The mains controls of a hanging vacuum lifter need a housing on the frame's front, proof against stone dust. A flat lid carries the switches.

Datum: the front face and centre line of the 252 mm wide mounting plate, at the housing's mid-height. M4 threads in the plate are at x = -112 and +105, 18 mm up and down. An earth screw is at x = -20, 20 mm down.

Inside: a transformer 84 mm long and 51 mm high at x = -172, on two M4 screws 72 mm apart, and a terminal strip 15 mm high at x = -67. Two M4 screws 66 mm apart hold the strip from behind; their heads lie in 10 mm holes in the plate. An M4 earth stud is pressed into the floor at x = 45, at mid-height. Behind the lid, switches reach back 40 mm, and a plug above the strip 30 mm.

Cables, 35 mm in front of the plate: one M20 gland at the left end, 20 mm down; two at the right, 19 mm down and 14 mm up; one 7 mm cable through the underside at x = -47.

Room: x = -240 to +240, 100 mm high, 90 mm deep with the lid. Every kilogram counts. 60 a year.

Sixty a year doesn't pay for a moulded box, so this is a tray, laser cut and folded from 1.5 mm sheet. In 5052 aluminium it weighs about half a kilogram, a third of the same box in steel, and it folds and welds well.

It measures 430 x 88 x 66 mm and sits off centre, because the transformer lies far to the left. The depth comes from the terminal strip: 15 mm of strip and 30 mm of plug leave over 20 mm for wires between them.

The two long walls end in 16 mm return lips. These stiffen the opening, give the lid's gasket a seat and hold six M4 clinch nuts. The end walls have no lips, so the brake can still reach the folds. The corners are cut with reliefs, then welded shut against dust.

The underside cable gets a 12.7 mm hole with two flats for a snap-in bushing, which can't turn. It grips the cable but doesn't keep dust out, as it is split and has a little play in its hole. So once the cable is in, the bushing is sealed with silicone, round the cable, in the split and round the hole, and the silicone cures before the lid goes on. It is the neutral-curing kind, as the acetic kind corrodes copper and aluminium. Whoever changes the cable has to seal it afresh. The M20 glands have 20.3 mm holes.

The model, in CadQuery:

```python
"""Switch box.

The origin is the middle of the floor's outer face, 17 mm to the left of the brief's datum; x runs to the right, y up and z to the front.
The constants give places on the lifter: x as in the brief, heights with the box's middle at 802, and depths with the plate's front face at 105.
"""

import cadquery as cq

THIN = 1.5
THICK = 5
CLEAR = {3: 3.4, 4: 4.5, 5: 5.5, 6: 6.6}
CLINCH_HOLE = {4: 5.4, 5: 6.4, 6: 8.7}
TUBE = 50
BACK = 50  # depth of the back of the frame's tubes; depths count forward from the lips of the suction pads
FACE = BACK + TUBE
LIP_W = 16
LIP_SCREW = 9
LID_INSET = 4
RELIEF = 1
CORNER_GAP = 0.4
SWITCH_AT, SWITCH_SIZE = (-17, 802), (430, 88, 66)
SWITCH_BACK = FACE + THICK
SWITCH_FIX = [(x, SWITCH_AT[1] + up) for x in (-112, 105) for up in (-18, 18)]
BARRIER_X = -67
TRANSFORMER_X, TRANSFORMER_HOLES = -172, 72
SWITCH_EARTH = (45, 802)
FRAME_EARTH = (-20, 782)
GLAND_DEPTH = 140
GLAND_HOLE = 20.3
PUMP_GLAND_Z, SUPPLY_GLAND_Z, CONTROL_GLAND_Z = 782, 783, 816
RETURN_X = -47
STRIP_HOLES = 66
UP = (True, True, False)
SIDES = (-1, 1)


def pair(x, z, across=0, up=0):
    """Two points that lie to either side of (x, z)."""
    return [(x + side * across / 2, z + side * up / 2) for side in SIDES]


def grid(x, z, across, up):
    return [(x + i * across / 2, z + k * up / 2) for k in SIDES for i in SIDES]


def sized(points, d, origin=(0, 0)):
    """Holes of one size, measured from a piece's origin."""
    return [(x - origin[0], z - origin[1], d) for x, z in points]


FLOOR_STRIP_SCREW_AT = pair(BARRIER_X, SWITCH_AT[1], STRIP_HOLES)


def tray(size, floor_holes, wall_holes, lid_screws):
    """A floor with four walls; the two walls along x have return lips with holes for the lid's clinch nuts.
    The corner seams and reliefs are TIG welded shut, and the rim is dressed flat for the gasket; the beads are left out"""
    length, width, height = size
    bend = 2 * THIN

    # floor, long walls and lips
    inside = (
        cq.Workplane("XY", origin=(0, 0, THIN))
        .box(length, width - 2 * THIN, height - 2 * THIN, centered=UP)
        .edges("|X")
        .fillet(THIN)
    )
    mouth = cq.Workplane("XY", origin=(0, 0, height / 2)).box(length, width - 2 * LIP_W, height, centered=UP)
    box = (
        cq.Workplane("XY")
        .box(length, width, height, centered=UP)
        .edges("|X")
        .fillet(bend)
        .cut(inside)
        .cut(mouth)
    )

    # corner reliefs
    gap = THIN + 2 * CORNER_GAP
    for deep, bottom in ((bend, 0), (gap, height - bend - RELIEF)):
        box = box.cut(
            cq.Workplane("XY", origin=(0, 0, bottom))
            .pushPoints(pair(0, 0, length - deep))
            .box(deep, width, bend + RELIEF, centered=UP)
        )

    # floor and end walls
    inside = (
        cq.Workplane("XY", origin=(0, 0, THIN))
        .box(length - 2 * THIN, width, height, centered=UP)
        .edges("|Y and <Z")
        .fillet(THIN)
    )
    ends = (
        cq.Workplane("XY")
        .box(length, width - 2 * bend, height, centered=UP)
        .edges("|Y and <Z")
        .fillet(bend)
        .cut(inside)
    )
    # the end walls close the corners
    closers = (
        cq.Workplane("XY", origin=(0, 0, bend + RELIEF))
        .pushPoints(pair(0, 0, length - THIN))
        .box(THIN, width - 2 * (THIN + CORNER_GAP), height - bend - RELIEF, centered=UP)
    )
    box = box.union(ends).union(closers)

    for u, v, d in floor_holes:
        box = box.cut(cq.Workplane("XY", origin=(u, v, 0)).circle(d / 2).extrude(THIN))
    for side, v, level, d in wall_holes:
        box = box.cut(cq.Workplane("YZ", origin=(side * length / 2, v, level)).circle(d / 2).extrude(-side * THIN))
    return box.cut(
        cq.Workplane("XY", origin=(0, 0, height))
        .pushPoints(lid_screws)
        .circle(CLINCH_HOLE[4] / 2)
        .extrude(-THIN)
    )


def lid_screws(size, along=None):
    return grid(0, 0, along or size[0] - 2 * LIP_SCREW - LID_INSET, size[1] - 2 * LIP_SCREW)


MIDDLE_SCREWS = pair(0, 0, up=SWITCH_SIZE[1] - 2 * LIP_SCREW)  # of the switch box's long lid
TRANSFORMER_SCREW_AT = pair(TRANSFORMER_X, SWITCH_AT[1], TRANSFORMER_HOLES)
BUSH_HOLE = 12.7  # panel hole, diameter
BUSH_FLATS = 11.4  # panel hole, across its two flats

x, z = SWITCH_AT
height = GLAND_DEPTH - SWITCH_BACK
floor = (
    sized([*SWITCH_FIX, *FLOOR_STRIP_SCREW_AT, FRAME_EARTH], CLEAR[4], SWITCH_AT)
    + sized(TRANSFORMER_SCREW_AT, CLINCH_HOLE[4], SWITCH_AT)
    + sized([SWITCH_EARTH], 4, SWITCH_AT)
)
walls = [
    (side, level - z, height, GLAND_HOLE)
    for side, level in ((-1, PUMP_GLAND_Z), (1, SUPPLY_GLAND_Z), (1, CONTROL_GLAND_Z))
]
box = tray(SWITCH_SIZE, floor, walls, lid_screws(SWITCH_SIZE) + MIDDLE_SCREWS)

# for the strain relief bushing, which is sealed with silicone once its cable is in
bush_at = (RETURN_X - x, -SWITCH_SIZE[1] / 2, height)
bush_hole = (
    cq.Workplane("XZ", origin=bush_at)
    .circle(BUSH_HOLE / 2)
    .extrude(-THIN)
    .intersect(cq.Workplane("XZ", origin=bush_at).rect(BUSH_HOLE + 1, BUSH_FLATS).extrude(-THIN))
)

result = box.cut(bush_hole)
```
